- Closes the open end of a hydraulic counterbalance cylinder, guides its rod and seals it.
- Datum: the barrel's mouth. The barrel is 80 mm outside, with an M70x2 thread in its first 24 mm and a 65 mm bore behind.
- Two 8 mm oil ports enter that bore 52 mm from the mouth and must stay open.
- Inside the barrel there is room to 60 mm from the mouth; the piston comes close behind.
- Rod: 40 mm, chromed, 240 mm stroke.
- A rubber bellows slips over the outside with an 80 mm cuff, 12 mm long.
- Oil at up to 350 bar; glass dust and water may get past the bellows.
- It must come out for new seals.
- 400 a year.

At 350 bar the oil pushes on the ring between rod and bore with 35 × 2,062 = 72 kN. The gland screws in with 19 mm of M70x2 thread, where that makes about 36 MPa of shear. Ductile iron carries this easily, and its graphite suits a bore that guides a chromed rod. It is turned from continuous-cast bar.

The bore guides the rod for 48 mm. The rod seal sits outside this stretch, so the guide runs in oil. A wiper in a second groove, nearer the open end, keeps dirt out.

The static seal lies 38 to 42 mm in, ahead of the thread, which therefore stays free of pressure. Beyond it the nose shrinks to 54 mm, because the gland reaches 54 mm deep and would otherwise cover the ports.

The flange is 80 mm across and 14 thick, to stop on the barrel and hold the bellows. Two 6 mm holes in its face take a pin spanner.

The model, in CadQuery:

```python
"""Gland."""

import cadquery as cq

BARREL_D = 80
BARREL_MOUTH = 65  # the barrel's bore behind its thread
ROD_D = 40
GLAND_THREAD, GLAND_LENGTH, GLAND_FLANGE = (70, 2, 24), 54, 14
GLAND_KEY_HOLES = (30, 2, 6, 8)  # circle radius, count, diameter, depth
ROD_SEAL = (ROD_D - 1.4, ROD_D + 8, 7)
GLAND_SEAL = (60, BARREL_MOUTH + 1, 4)
WIPER = (ROD_D - 1, ROD_D + 8, 4)
ROD_SEAL_Z = -6
GLAND_SEAL_Z = -42
WIPER_Z = 7


def shaft(*steps, start=0.0, lead=0.5):
    """The outside (r, z) of a stepped shaft with chamfered ends; a step is (diameter, the z at which it ends)."""
    points, z = [], start
    for d, end in steps:
        points += [(d / 2, z), (d / 2, end)]
        z = end
    (first, _), (last, _) = points[0], points[-1]
    return [(first - lead, start), (first, start + abs(lead)), *points[1:-1], (last, z - abs(lead)), (last - lead, z)]


def bore(*steps, start=0.0, lead=0.5):
    return shaft(*steps, start=start, lead=-lead)


GLAND_OUTSIDE = shaft(
    (54, GLAND_SEAL_Z - 4),
    (BARREL_MOUTH - 0.1, GLAND_SEAL_Z),
    (GLAND_SEAL[0], GLAND_SEAL_Z + GLAND_SEAL[2]),
    (BARREL_MOUTH - 0.1, -GLAND_THREAD[2]),
    (GLAND_THREAD[0], -5),
    (GLAND_THREAD[0] - 3, 0),
    (BARREL_D, GLAND_FLANGE),
    start=-GLAND_LENGTH,
    lead=1,
)
GLAND_INSIDE = bore(
    (ROD_D, ROD_SEAL_Z),
    (ROD_SEAL[1], ROD_SEAL_Z + ROD_SEAL[2]),
    (ROD_D, WIPER_Z),
    (WIPER[1], WIPER_Z + WIPER[2]),
    (ROD_D, GLAND_FLANGE),
    start=-GLAND_LENGTH,
)

part = (
    cq.Workplane("XZ")
    .polyline(GLAND_OUTSIDE + GLAND_INSIDE[::-1])
    .close()
    .revolve(360, (0, 0), (0, 1))
)

key_radius, key_count, key_d, key_depth = GLAND_KEY_HOLES
key_holes = (
    cq.Workplane("XY", origin=(0, 0, GLAND_FLANGE))
    .polarArray(key_radius, 0, 360, key_count)
    .circle(key_d / 2)
    .extrude(-key_depth)
)

result = part.cut(key_holes)
```
